An ion pump's body has a narrow pocket between two magnets, above a wider gas channel. This part closes one long side, from roof to floor. Heights count from the inlet axis, widths from the body's centre plane.

- Roof: 304L; its edge is 2 mm thick, 10.5 mm out, with its top at 117.5 mm.
- Floor: 2 mm thick, underside at -22.5 mm. It enters last, through an opening that reaches 28 mm out.
- End walls: inner faces 171 mm apart.
- Two brackets for the pumping element stand against the channel's inner face, from 16.5 to 19.5 mm high, 62.5 mm either side of mid-length.
- Inside the pocket, a cathode's back lies 15.75 mm out, from 29 to 111 mm high.
- Outside, the magnet assembly is lowered past the pocket. Its nearest edge is 20 mm out and its underside ends at 24.5 mm.
- Load: 1 bar from outside, also during a 400 °C bake. Seams must be helium-tight.
- 600 a year.

Only 4.25 mm lies between cathode and magnet assembly, and the wall must stand in it without touching either. I use 2 mm 304L sheet, which welds to the other walls. It leaves 0.75 mm inside and 1.5 mm outside.

The pocket wall spans about 90 mm. As a strip held at both edges it sees 0.1 × 90² / (2 × 2²) = 101 MPa. At 1.5 mm it would see 180 MPa, above the 170 MPa yield of cold 304L. At 400 °C yield falls to about 100 MPa, so the hot bake has no clear margin and must be tested.

Laser cutting and three press-brake bends make roof flange, pocket, shoulder and channel in one piece, with no seam at the shoulder. The inside radius is 2 mm, one thickness. The shoulder's top lies at 23.5 mm, 1 mm below the magnet assembly. Its outer bend ends at 19.5 mm, so the brackets meet flat wall. The top flange butts against the roof's edge, 2 mm to 2 mm, and the weld can melt right through.

The model, in OpenSCAD:

```openscad
// Side wall.

$fn = 96;

LENGTH = 175;
WALL = 2;
ROOF_W = 21;
POCKET_W = 37;
CHANNEL_W = 60;
FLOOR_Z = -22.5;
SHOULDER_Z = 23.5;
ROOF_Z = 117.5;
INSIDE_L = LENGTH - 2 * WALL;

// Centre line of the sheet, its thickness and the inner radius of its bends
SIDE_FOLD = [[[ROOF_W / 2, ROOF_Z - WALL / 2],
              [(POCKET_W - WALL) / 2, ROOF_Z - WALL / 2],
              [(POCKET_W - WALL) / 2, SHOULDER_Z - WALL / 2],
              [(CHANNEL_W - WALL) / 2, SHOULDER_Z - WALL / 2],
              [(CHANNEL_W - WALL) / 2, FLOOR_Z]], WALL, WALL];

function unit(v) = v / norm(v);
function left(v) = [-v.y, v.x];

// Points of a right-angled bend, shift to the left of the centre line
function bend(before, corner, after, radius, shift) =
    let (a = unit(before - corner),
         b = unit(after - corner),
         centre = corner + (a + b) * radius,
         rad = radius - cross(-a, b) * shift,
         steps = $fn / 4)
    [for (i = [0 : steps])
        centre - rad * (b * cos(90 * i / steps) + a * sin(90 * i / steps))];

// One skin of the sheet, from the first point of the line to the last
function skin(line, radius, shift) =
    let (n = len(line))
    [line[0] + shift * left(unit(line[1] - line[0])),
     for (i = [1 : n - 2])
         each bend(line[i - 1], line[i], line[i + 1], radius, shift),
     line[n - 1] + shift * left(unit(line[n - 1] - line[n - 2]))];

module sheet(fold, width) {
    line = fold[0];
    t = fold[1];
    r = fold[2];
    one = skin(line, r + t / 2, t / 2);
    other = skin(line, r + t / 2, -t / 2);
    rotate([90, 0, 90])
        linear_extrude(height = width, center = true)
            polygon(concat(one, [for (i = [len(other) - 1 : -1 : 0]) other[i]]));
}

sheet(SIDE_FOLD, INSIDE_L);
```
